60,000 rear wheels a year are needed for a pool robot. Each is driven from inside and runs under water, in sand and chlorine, and stands in the sun.

z runs outward from the wheel's inner edge.

- **Bearing:** two half shells on the hull, bore 22.3 at z = 27, tapering to 21.5 at z = -15. A lip inside them, 19.3 across from z = -13.2 to -10.2 and sloping off to z = -8.2, keeps the wheel from coming off. Their flange, 35 across with its face at z = 27, stops it inward. The hull's sleeve round them is 35 across.
- **Drive:** a pinion with 17 teeth, module 1.5, 20°, from z = 2 to 10, with its axis 62.25 from the wheel's. The wheel is pushed on over it.
- **Tyre:** 180 across. Its bore wants a seat of 158.1 at z = 2, rising to 158.8 at z = 38.6. It opens to 161.5 below z = 2 and to 164.4 beyond z = 38.6, and it goes on from the inner side.

Worst loads are 48 N on the tread and 4.3 N m from the pinion.

One moulding can be axle, gear and rim, so nothing has to be joined in wet sand. ASA stands the sun.

The pinion sits inside, so the wheel carries a ring gear. A distance of 62.25 at module 1.5 gives 17 + 2 × 62.25/1.5 = 100 teeth. The peak tooth load is 4.3/0.075 = 57 N. The gaps have 0.55° of draft and round ends, so the core pulls straight out.

The stub axle is 22 mm at z = 27 and follows the bearing's taper. The middle of the tread, near z = 20, lies within the bearing's length, so the 48 N hardly bends the stub. It is hollow to keep its wall thin, 2.7 mm at the inner end and 3.5 mm at z = 27. A groove 6 mm wide and 1.2 mm deep takes the bearing's lip and leaves 1.6 mm under it. Six ribs tie the stub to the face, and their feet, at z = 27.3, meet the bearing's flange when the wheel is pushed inward.

The tyre stops at a 164 mm flange outside and is kept by a 1.5 mm bead at the inner edge. The face has three fluted spokes and is 2.6 mm thick, but only 1.4 mm at the outer ends of the hollows between them. The drum is 2.2 to 2.8 mm thick behind the gaps.

The part in CadQuery (millimetres):

```python
"""Rear wheel."""

import math
import cadquery as cq

SMALL_COVE, RIB_COVE = 1.0, 0.7  # the radii in inside corners: between thin walls, and at the roots of ribs
REAR_RIM_D = 164
FRONT_HUB_D, REAR_HUB_D = 40, 35
DISH_R, FLUTE, FLUTE_ANGLE = 80, (26, 78, 4.2), 93  # dish and flute are drawn for a hub of 40 and scaled to this one; flute: from, to, half width
POCKET_RIM = [(-54, -58), (-37, -48), (-17, -37), (1, -30), (14, -28), (26, -31), (37, -41), (48, -54), (55, -61)]
POCKET_FLOOR = [(-53, -60), (-35, -52), (-15, -42), (3, -35), (14, -33), (24, -36), (34, -46), (45, -57), (51, -62)]
WHEEL_WIDTH = 41
WHEEL_WALL = 2.6
REAR_DRUM_D, WHEEL_COVE = 160, WHEEL_WALL / 2
SPOKE_AT_HUB, SPOKE_AT_RIM, POCKET_Z = WHEEL_WIDTH + 0.6, WHEEL_WIDTH - 4.2, WHEEL_WIDTH - 7
REAR_FLANGE = WHEEL_WIDTH - 2.4
REAR_BEAD = (0, 2)
BEAD_HEIGHT = 1.5
JOURNAL_D = 22
JOURNAL_TOP = 27.3
JOURNAL_END = -18
JOURNAL_DRAFT = 0.55
JOURNAL_GROOVE = (-13.5, -7.5, 1.2)  # from, to, depth
RING_MODULE = 1.5
REAR_RING_TEETH = 100
TOOTH_LEAD = 1
RING_ADDENDUM, RING_DRAFT = 0.72 * RING_MODULE, 0.55
AXIS = (0, 0, 0), (0, 0, 1)


def turned(points):
    """A profile of (radius, height) or (radius, height, corner radius), revolved about the Z axis."""
    flat = [cq.Vector(p[0], p[1]) for p in points]
    profile = cq.Workplane("XZ").moveTo(flat[0].x, flat[0].y)
    for k in range(1, len(points)):
        p, radius = flat[k], points[k][2] if len(points[k]) > 2 else 0
        if not radius:
            profile = profile.lineTo(p.x, p.y)
            continue
        a, b = (flat[k - 1] - p).normalized(), (flat[(k + 1) % len(flat)] - p).normalized()
        half = math.acos(max(-1, a.dot(b))) / 2
        start, end = p + a * (radius / math.tan(half)), p + b * (radius / math.tan(half))
        middle = p + (a + b).normalized() * (radius / math.sin(half) - radius)
        profile = profile.lineTo(start.x, start.y).threePointArc((middle.x, middle.y), (end.x, end.y))
    return profile.close().revolve(360, (0, 0, 0), (0, 1, 0))


def cove_section(at, a, b, radius, sunk):
    """Across a corner whose walls face the ways a and b: an arc that dips into both, closed behind them."""
    mitre = (a + b) * (1 / (1 + a.dot(b)))
    centre = at + mitre * (radius - 0.1) - mitre.normalized() * (sunk * (mitre.Length - 1) * radius)
    arc = [centre - way.normalized() * radius for way in (a, mitre, b)]
    behind = at - mitre * 0.9
    return cq.Wire.assembleEdges([cq.Edge.makeThreePointArc(*arc), cq.Edge.makeLine(arc[2], behind), cq.Edge.makeLine(behind, arc[0])])


def coves(room, reach, radius):
    """Fillets for the creases between the dish and the lofted walls, as solids: each is lofted along a crease, and runs out at its ends."""
    turn = lambda p, q: math.degrees(max(p[1].getAngle(q[1]), p[2].getAngle(q[2])))
    inward = lambda face, at: face.normalAt(at).normalized() * -1
    cones, beads = room.faces("%CONE").vals(), []
    for wall in room.faces("%BSPLINE").vals():
        run = []
        for edge in wall.Edges():
            dish = next((face for face in cones if any(edge.isSame(own) for own in face.Edges())), None)
            if dish is None:
                continue
            count = math.ceil(edge.Length() / 2.5)
            places = [edge.positionAt((k + 0.5) / count) for k in range(count)]
            piece = [(at, inward(dish, at), inward(wall, at)) for at in places if math.hypot(at.x, at.y) < reach]
            if len(piece) < 2:
                continue
            if piece[0][1].cross(piece[0][2]).dot(piece[1][0] - piece[0][0]) < 0:
                piece.reverse()
            # The dish's seam may part a crease in two.
            run = piece + run if run and (piece[-1][0] - run[0][0]).Length < 3 else run + piece
        if len(run) < 9:
            continue
        kept = run[:4]
        for station in run[4:-4]:
            if (station[0] - kept[-1][0]).Length > 7 or turn(kept[-1], station) > 5:
                kept.append(station)
        kept += run[-4:]
        sunk = {0: 1.1, 1: 0.25}
        beads.append(cq.Solid.makeLoft([cove_section(*station, radius, sunk.get(min(k, len(kept) - 1 - k), 0)) for k, station in enumerate(kept)]))
    return beads


def journal_r(z):
    return JOURNAL_D / 2 - (JOURNAL_TOP - z) * math.tan(math.radians(JOURNAL_DRAFT))


def spoke_pocket(size, w):
    """The hollow between two spokes, sunk by w."""
    def edge(points, z, grow, r):
        middle = cq.Vector(8, -55)
        p = [(cq.Vector(*q) + (cq.Vector(*q) - middle).normalized() * grow) * size for q in points]
        p[0], p[-1] = p[0].normalized() * r, p[-1].normalized() * r
        p = [cq.Vector(q.x, q.y, z) for q in p]
        return cq.Wire.assembleEdges([cq.Edge.makeSpline(p), cq.Edge.makeThreePointArc(p[-1], cq.Vector(0, -r, z), p[0])])

    dish = DISH_R * size
    floor = edge(POCKET_FLOOR, POCKET_Z - w, 0.5 * w, dish - 0.6 + 0.3 * w)
    rim = edge(POCKET_RIM, SPOKE_AT_HUB + 0.5 - w, 0.5 + 0.7 * w, dish + 2 + 0.2 * w)
    pocket = cq.Workplane(obj=cq.Solid.makeLoft([floor, rim], ruled=True))
    return pocket if w else pocket.faces("<Z").edges().fillet(WHEEL_COVE)


def spoke_flute(size, hub, w):
    """The lens-shaped flute along a spoke, sunk by w."""
    start, end, half = (v * size for v in FLUTE)
    slope = (SPOKE_AT_HUB - SPOKE_AT_RIM) / (DISH_R * size - hub)
    plane = cq.Plane(origin=((start + end) / 2, 0, SPOKE_AT_HUB - slope * ((start + end) / 2 - hub) - w), xDir=(1, 0, -slope), normal=(slope, 0, 1))

    def lens(a, b, z):
        return cq.Workplane(plane).workplane(offset=z).moveTo(-a, 0).threePointArc((0, -b), (a, 0)).threePointArc((0, b), (-a, 0)).close().val()

    floor = lens((end - start) / 2 - 4, 1.5 + 0.3 * w, -2.3)
    rim = lens((end - start) / 2 + 0.8, half + 0.6 + 0.3 * w, 0.3)
    flute = cq.Workplane(obj=cq.Solid.makeLoft([floor, rim], ruled=True))
    return flute if w else flute.faces("<Z").edges().fillet(WHEEL_COVE)


def dome_r(hub_d):
    return 8 + hub_d / 5


def wheel_face(hub_d, w, rim):
    """The dished face with its three spokes, as a solid w under the skin. rim closes its profile."""
    hub, top, size = hub_d / 2, WHEEL_WIDTH, hub_d / FRONT_HUB_D
    dish, dome = DISH_R * size, dome_r(hub_d)
    profile = [(0, top + 4.6 - w), (2.4, top + 4.6 - w), (dome - 1.6 - w / 2, top + 3 - w, 7 - w), (dome - w / 2, top - 2.2 - w, 0.6), (dome + 1 + w / 2, top - 2.2 - w, 0.6),
               (hub + w / 2, SPOKE_AT_HUB - w, w / 2), (dish + w / 4, SPOKE_AT_RIM - w, WHEEL_COVE - w / 2)]
    face, pocket, flute = turned([*profile, *rim]), spoke_pocket(size, w), spoke_flute(size, hub, w)
    for k in range(3):
        face = face.cut(pocket.rotate(*AXIS, 120 * k)).cut(flute.rotate(*AXIS, FLUTE_ANGLE + 120 * k))
    return face


def ring_gap(teeth, groove_z):
    """One gap of the ring gear, on +x. It runs with draft up the inside of the drum, to a round end."""
    r, flank, lean = RING_MODULE * teeth / 2, math.radians(20), math.tan(math.radians(RING_DRAFT))
    half = lambda x, z: math.pi * RING_MODULE / 4 + 0.24 - (x - r) * math.tan(flank) - z * lean / math.cos(flank)

    def section(at, top):
        p = lambda z, way: cq.Vector(at - z * lean, way * half(at - z * lean, z), z)
        knee = top - p(top, 1).y
        corners = [p(knee, 1), p(-0.5, 1), p(-0.5, -1), p(knee, -1)]
        sides = [cq.Edge.makeLine(a, b) for a, b in zip(corners, corners[1:])]
        return cq.Wire.assembleEdges([*sides, cq.Edge.makeThreePointArc(p(knee, -1), p(top, 0), p(knee, 1))])

    inner = section(r - RING_ADDENDUM - RIB_COVE, groove_z - 0.2)
    outer = section(r + 1.25 * RING_MODULE, WHEEL_WIDTH - WHEEL_WALL)
    gap = cq.Workplane(obj=cq.Solid.makeLoft([inner, outer], ruled=True))
    return gap.faces(">X").edges("not <Z").fillet(0.3 * RING_MODULE)


def toothed(blank, gap, teeth, inner, outer):
    """A wheel with its ring gear, which lies between two radii: one pitch is cut and patterned round."""
    on_ring = lambda face: all(inner + 0.01 < math.hypot(*v.toTuple()[:2]) < outer - 0.01 for v in face.Vertices())
    sector = (
        cq.Workplane("XZ")
        .polyline([(inner, -1), (outer, -1), (outer, WHEEL_WIDTH + 1), (inner, WHEEL_WIDTH + 1)])
        .close()
        .revolve(360 / teeth, (0, 0, 0), (0, 1, 0))
        .rotate(*AXIS, -180 / teeth)
    )
    pitch = [face for face in blank.intersect(sector).cut(gap).faces().vals() if on_ring(face)]
    faces = [face for face in blank.faces().vals() if not on_ring(face)]
    for k in range(teeth):
        faces += [face.rotate(cq.Vector(0, 0, 0), cq.Vector(0, 0, 1), 360 * k / teeth) for face in pitch]
    return cq.Workplane(obj=cq.Solid.makeSolid(cq.Shell.makeShell(faces)).clean())


def wheel(hub_d, teeth, drum_profile):
    (groove_from, groove_to, groove), root, tip = JOURNAL_GROOVE, RING_MODULE * (teeth / 2 + 1.25) + 0.2, RING_MODULE * teeth / 2 - RING_ADDENDUM
    crown, ceiling, dish = WHEEL_WIDTH + 2.2, WHEEL_WIDTH - WHEEL_WALL, DISH_R * hub_d / FRONT_HUB_D
    stub = [(0, JOURNAL_END), (journal_r(JOURNAL_END) - 0.8, JOURNAL_END), (journal_r(JOURNAL_END + 0.8), JOURNAL_END + 0.8), (journal_r(groove_from), groove_from),
            (journal_r(groove_from) - groove, groove_from), (journal_r(groove_from) - groove, groove_to), (journal_r(groove_to), groove_to), (journal_r(crown), crown), (0, crown)]
    bore_top = crown - 0.8
    bore_tip = 15.8 / 2 - (bore_top - JOURNAL_END) * math.tan(math.radians(JOURNAL_DRAFT))
    bore = [(0, JOURNAL_END), (15.8 / 2, JOURNAL_END), (bore_tip, bore_top), (0, bore_top)]
    dome = dome_r(hub_d)
    spread = 2 * (crown - JOURNAL_TOP) * math.tan(math.radians(0.6))
    rib = (
        cq.Workplane("XY", origin=((dome + 10.5) / 2, 0, JOURNAL_TOP))
        .rect(dome - 8.5, 1.3)
        .workplane(offset=crown - JOURNAL_TOP)
        .rect(dome - 8.5 + spread, 1.3 + spread)
        .loft(ruled=True)
        .intersect(
            cq.Workplane("XZ")
            .polyline([(9, 20), (20, 20), (20, ceiling - 0.8), (dome - 0.8, ceiling - 0.8), (dome - 3.4, crown - 1.6), (9, crown)])
            .close()
            .extrude(2, both=True)
        )
    )
    # Inside, the dish's wall and the ring's tips meet in a round groove.
    slant = math.radians(35)
    apex_r = tip - WHEEL_WIDTH * math.tan(math.radians(RING_DRAFT))
    apex_z = SPOKE_AT_RIM - WHEEL_WALL + (apex_r - dish - WHEEL_WALL / 4) / math.tan(slant)
    room = wheel_face(hub_d, WHEEL_WALL, [(apex_r, apex_z, RIB_COVE), (tip, 0.4 + TOOTH_LEAD), (root, 0.4), (root + 0.1, -1), (0, -1)])
    behind_spokes = coves(room, dish - 1, WHEEL_COVE)
    room = cq.Workplane(obj=room.val().cut(*behind_spokes))

    part = wheel_face(hub_d, 0, [(dish + 3.3, WHEEL_WIDTH), *drum_profile, (0, 0)]).cut(room).union(turned(stub))
    for k in range(6):
        part = part.union(rib.rotate(*AXIS, 60 * k))
    part = part.cut(turned(bore))
    return toothed(part, ring_gap(teeth, apex_z + RIB_COVE * (1 - 1 / math.sin(slant / 2))), teeth, tip - 2, root + 0.02)


def rear_drum_r(z):
    return REAR_DRUM_D / 2 - (WHEEL_WIDTH - z) * math.tan(math.radians(0.55)) - 0.6


# The tyre is stretched on from inside, over the bead, up to the rim's flange.
low, top = REAR_BEAD
bead = [(rear_drum_r(top), top), (rear_drum_r(top) + BEAD_HEIGHT, top), (rear_drum_r(top) + BEAD_HEIGHT, top - 1), (rear_drum_r(top) + 0.5, low)]

result = wheel(REAR_HUB_D, REAR_RING_TEETH, [(REAR_RIM_D / 2, WHEEL_WIDTH, 1.2), (REAR_RIM_D / 2, REAR_FLANGE), (rear_drum_r(REAR_FLANGE), REAR_FLANGE, SMALL_COVE), *bead])
```
